Two links join one plunger to the two jaws of a small gripper. Design the link; both are alike.

Datum is the point midway between the jaw pivots, x forward along the boom's middle line. The plunger carries a 4 mm wooden pin that slides along this line. The link's other end turns on an M3 screw in the jaw, which stands at (2, 31) with the jaws closed and (−18, 21) with them open. The mouth of the plunger's cylinder is at x = −64, and the pin, with an 8.5 mm rubber ring on it, must stay clear of it.

The two links cross at the pin on levels 0.8 mm apart, within 2 mm of height. The plunger pushes and pulls with up to 10 N in all. It is a dry indoor toy-like product, handled by children. We make 3,000 grippers a year, so 6,000 links. The kit's strip metal has 3.2 mm holes at 10 mm pitch, and the link keeps to that pattern.

Length comes first. Closed, the jaw screw is 31 mm off the middle line, so 30 mm between holes cannot reach it. With 50 mm, the pin would come to x = −63 when open and run into the cylinder's mouth. 40 mm leaves the ring 8 mm clear.

Levels 0.8 mm apart limit the thickness, and 0.76 mm steel strip just fits while bare. Paint, about 0.03 mm on each face, makes it 0.82 mm, so the upper link rides some 0.02 mm higher at the pin. Both together take 1.64 mm of the 2 mm of height. Closed, the link stands at 51° to the middle line and carries 10 / (2 × cos 51°) = 8 N. The weakest section, beside the pin hole, is (10 − 4.3) × 0.76 = 4.3 mm², so the stress is under 2 MPa.

The link is 50 × 10 mm, with a 4.3 mm hole for the wooden pin and four 3.2 mm holes at 10 mm pitch, of which the last takes the jaw screw. It is pierced and blanked from DC01. The corners are rounded to 0.6 mm, and tumbling and red paint make it safe to handle and keep off rust.

The model, in CadQuery:

```python
"""Jaw link. The origin is the centre of the pin hole, on the underside, not the brief's datum; x runs along the link to the jaw screw's hole."""

import cadquery as cq

DOWEL_RUN = 4.3
PITCH, LINK_W, LINK_T, LINK_HOLE, LINK_PIN_HOLE, LINK_CORNER = 10, 10, 0.76, 3.2, DOWEL_RUN, 0.6
LINK_HOLES = 5
LINK_L = (LINK_HOLES - 1) * PITCH

link = (
    cq.Workplane("XY")
    .center(LINK_L / 2, 0)
    .rect(LINK_HOLES * PITCH, LINK_W)
    .extrude(LINK_T)
    .edges("|Z")
    .fillet(LINK_CORNER)
)

holes = (
    cq.Workplane("XY")
    .circle(LINK_PIN_HOLE / 2)
    .pushPoints([(k * PITCH, 0) for k in range(1, LINK_HOLES)])
    .circle(LINK_HOLE / 2)
    .extrude(LINK_T)
)

result = link.cut(holes)
```
